This part holds the swivelling ball of an air shower nozzle to a wall panel, on the plenum side. 4,000 are needed a year. Heights count from the ball's centre, positive into the plenum.

- Ball: 40.3 to 40.4 mm across, entering from the plenum side. Above it is a throat 34.2 mm across outside, narrowest at +11.4 mm. The ball tilts 20° every way, then must stop.
- Between ball and part: PTFE tape, 12 × 0.25 mm, with 0.05 mm of play. Behind the tape, centred 3° below the equator, a foam strip 4 × 0.7 mm, squeezed by about 36%.
- The ball's outlet edge reaches −10.9 mm when straight and −16.0 mm at full tilt. It may stand 5 mm at most beyond the panel's far face.
- Panel: 1.2 mm thick, plain 44 mm hole, flat land 62 mm across; adhesive bed 46 to 54 mm across, 0.5 mm thick.
- Load: 50 N on the ball, both ways along the axis.
- Filtered air, isopropanol wiping, no shedding. Tooling must pay back within the year.

The ball has to be trapped from both sides, yet enter from one. I spin a cup from a 1.0 mm disc of soft 5052 aluminium, ironed to 0.8 mm, and roll its rim in once the ball is seated. Mandrels are cheap enough for 4,000 a year; press dies are not.

The inside is a sphere of 20.5 mm radius: ball, play and tape. Below, it narrows to a 38.5 mm waist that the ball can't pass. Above, the rim ends 13.5° over the equator, at a 39.9 mm mouth. That holds the ball and meets the throat at just 20° of tilt.

A groove 4.4 mm wide and 0.4 mm deep, turned on the lathe, places the foam and leaves it 0.45 mm of room, which sets the squeeze. The wall behind it is 0.4 mm.

A rounded step leads out to a 55 mm flange, flat from 46 mm outward for the adhesive. Its underside lies 11 mm below the ball's centre, so the tilted outlet stands only 3.3 mm beyond the panel.

CAD program (OpenSCAD, mm):

```openscad
// Socket.

$fn = 180;

BODY_T = 0.6;
BORE = 33;
BALL_D = 40.4;
TILT = 20;  // each way, until the throat meets the cup's rim
LINER_T = 0.25;
PLAY = 0.05;  // the rim's springback, once rolled hard down on liner and ball with an expanding plug inside
CUSHION_ANGLE = 3;  // its middle, below the equator: clear of the rolling, and it urges the ball toward the rim's seat
GROOVE_DEPTH = 0.4;  // sets the squeeze, 36%
GROOVE_WIDTH = 4.4;
SOCKET_T = 0.8;
FLANGE_D = 55;
SEAT_ANGLE = 19;
WAIST_R = 2;
LEDGE_ANGLE = 62;
SHOULDER_R = 1.6;
STEP_ANGLE = 25;
FOOT_R = 2;
SEAT_R = BALL_D / 2 + PLAY + LINER_T;
RIM_ANGLE = acos((BORE / 2 + BODY_T) / SEAT_R) - TILT;
FLANGE_DROP =
    (SEAT_R + WAIST_R) * sin(SEAT_ANGLE)
    + (WAIST_R + SHOULDER_R) * sin(LEDGE_ANGLE)
    - (SHOULDER_R + FOOT_R) * sin(STEP_ANGLE)
    + FOOT_R;

ARC_STEPS = 16;

rolled = true;

function reverse(points) = [for (i = [len(points) - 1 : -1 : 0]) points[i]];

// Points along an arc; first = 1 leaves out its start, where it continues another arc.
function arc(centre, r, start, sweep, first = 0) = [
    for (i = [first : ARC_STEPS])
        let (a = start + sweep * i / ARC_STEPS)
            centre + r * [cos(a), sin(a)]
];

// The inside of the socket, from the rim to the flange's edge, or the line that far outside it.
// Until it is rolled, it is straight above the equator.
function socket_contour(rolled = true, out = 0) =
    let (
        waist = (SEAT_R + WAIST_R) * [cos(SEAT_ANGLE), -sin(SEAT_ANGLE)],
        shoulder = waist - (WAIST_R + SHOULDER_R) * [cos(LEDGE_ANGLE), sin(LEDGE_ANGLE)],
        foot = shoulder + (SHOULDER_R + FOOT_R) * [cos(STEP_ANGLE), sin(STEP_ANGLE)]
    )
    concat(
        rolled
            ? arc([0, 0], SEAT_R + out, RIM_ANGLE, -RIM_ANGLE - SEAT_ANGLE)
            : concat(
                [[SEAT_R + out, SEAT_R * RIM_ANGLE * PI / 180]],
                arc([0, 0], SEAT_R + out, 0, -SEAT_ANGLE)
            ),
        arc(waist, WAIST_R - out, 180 - SEAT_ANGLE, SEAT_ANGLE + LEDGE_ANGLE, first = 1),
        arc(shoulder, SHOULDER_R + out, LEDGE_ANGLE, STEP_ANGLE - LEDGE_ANGLE, first = 1),
        arc(foot, FOOT_R - out, 180 + STEP_ANGLE, 90 - STEP_ANGLE, first = 1),
        [[FLANGE_D / 2, -FLANGE_DROP + out]]
    );

// The section of a wall between two contours.
module wall(inside, outside) {
    polygon(concat(inside, reverse(outside)));
}

// The section of a strip round the ball at the cushion's place, from that radius outward.
module band(radius, width, thickness) {
    span = width / radius * 180 / PI;
    start = -CUSHION_ANGLE - span / 2;
    wall(
        arc([0, 0], radius, start, span),
        arc([0, 0], radius + thickness, start, span)
    );
}

module groove() {
    band(SEAT_R - PLAY, GROOVE_WIDTH, PLAY + GROOVE_DEPTH);
}

module socket() {
    rotate_extrude()
        difference() {
            wall(socket_contour(rolled), socket_contour(rolled, SOCKET_T));
            groove();
        }
}

socket();
```
